Four buttons on the robot's side each release one axis brake. A finger must reach them without tools, but a shoulder or a passing crate must not.

From the middle of the row: the buttons stand 24 mm apart, their tops just below the face of a steel cover, behind a slot of 106 by 32. A rubber membrane, 2 mm thick, lies over the slot and has to be held down all round. The cover has M5 threads 62 mm to either side.

A flap closes over the whole. It is 81.4 wide at its hinge and turns on two 3 mm spring pins, on an axis 33 mm above the row and 8 mm off the membrane. A hatch begins 39 mm above the row, so nothing may reach that far. Plan for 400 a year, indoors.

Finger holes, sunk screws and hinge knuckles in one small piece would suit moulding, but 400 a year won't repay a mould. I have it sintered in PA12 and dyed black. The hinge holes come out rough and tight, and are then reamed to 3 mm for the spring pins.

The body is a rounded bar, 146 by 56 and 9 mm high, which lies on the membrane around the slot. Its two screws alone wouldn't hold the membrane down all round, for they are 124 mm apart. Beside the holes it is two strips 11 wide and 9 high, and at 1700 MPa a rubber pressure of only 0.05 MPa would bow them up some 1.5 mm in the middle. So I have the membrane glued to the cover as well, in a band 5 mm wide all round the slot, before the guard goes on. At the slot's ends the screw holes leave it only 6 mm, and no glue may run into the threads. I therefore use a contact adhesive for nitrile rubber, brushed thinly on both faces and joined once it is touch-dry. To change a worn membrane, one has to peel it off and clean the cover. Each button has its own hole, 21 wide and 34 tall. A fingertip goes in, while anything broad rests on the 3 mm ribs between the holes, 9 mm above the membrane.

The two M5 heads sit in 10 mm counterbores over a 3.5 mm floor, so the flap can close above them.

Two knuckles, each 7 mm wide, start 41 mm either side of the middle and leave the flap 0.3 mm at each end. They are 9 mm round and reach 37.5 above the row, 1.5 short of the hatch.

The model, in OpenSCAD:

```openscad
// Button guard. A frame with a finger hole over each brake button.

$fn = 192;
eps = 0.01;

CLEAR_5 = 5.5;
GUARD_SCREW = 62;  // two screws can't press the membrane down midway between them, so it is also glued to the cover
GUARD_SIZE = [146, 56];
GUARD_FLOOR = 3.5;
GUARD_HEIGHT = 9;
BUTTON_PITCH = 24;
BUTTON_SIZE = [34, 21];
SCREW_HEAD = 10;
FLAP_HINGE = [0, 33, 8];
FLAP_HALF = 41;
HINGE_HALF = 48;
HINGE_D = 9;
HINGE_PIN = 3;
LUG_START = 24;
BUTTONS = [for (k = [0:3]) BUTTON_PITCH * (k - 1.5)];

module slot(length, width) {
    hull()
        for (s = [-1, 1])
            translate([s * (length - width) / 2, 0])
                circle(d = width);
}

module hinge_lug() {
    translate([FLAP_HALF, 0, 0])
        rotate([90, 0, 90])
            linear_extrude(HINGE_HALF - FLAP_HALF)
                difference() {
                    union() {
                        translate([LUG_START, 0])
                            square([FLAP_HINGE.y + HINGE_D / 2 - LUG_START, FLAP_HINGE.z]);
                        translate([FLAP_HINGE.y, FLAP_HINGE.z])
                            circle(d = HINGE_D);
                    }
                    translate([FLAP_HINGE.y, FLAP_HINGE.z])
                        circle(d = HINGE_PIN);
                }
}

module screw_hole() {
    translate([0, 0, -eps])
        cylinder(d = CLEAR_5, h = GUARD_HEIGHT + 2 * eps);
    translate([0, 0, GUARD_FLOOR])
        cylinder(d = SCREW_HEAD, h = GUARD_HEIGHT - GUARD_FLOOR + eps);
}

difference() {
    union() {
        linear_extrude(GUARD_HEIGHT)
            slot(GUARD_SIZE[0], GUARD_SIZE[1]);
        hinge_lug();
        mirror([1, 0, 0]) hinge_lug();
    }

    for (u = BUTTONS)
        translate([u, 0, -eps])
            linear_extrude(GUARD_HEIGHT + 2 * eps)
                rotate(90) slot(BUTTON_SIZE[0], BUTTON_SIZE[1]);

    for (s = [1, -1])
        translate([s * GUARD_SCREW, 0, 0])
            screw_hole();
}
```
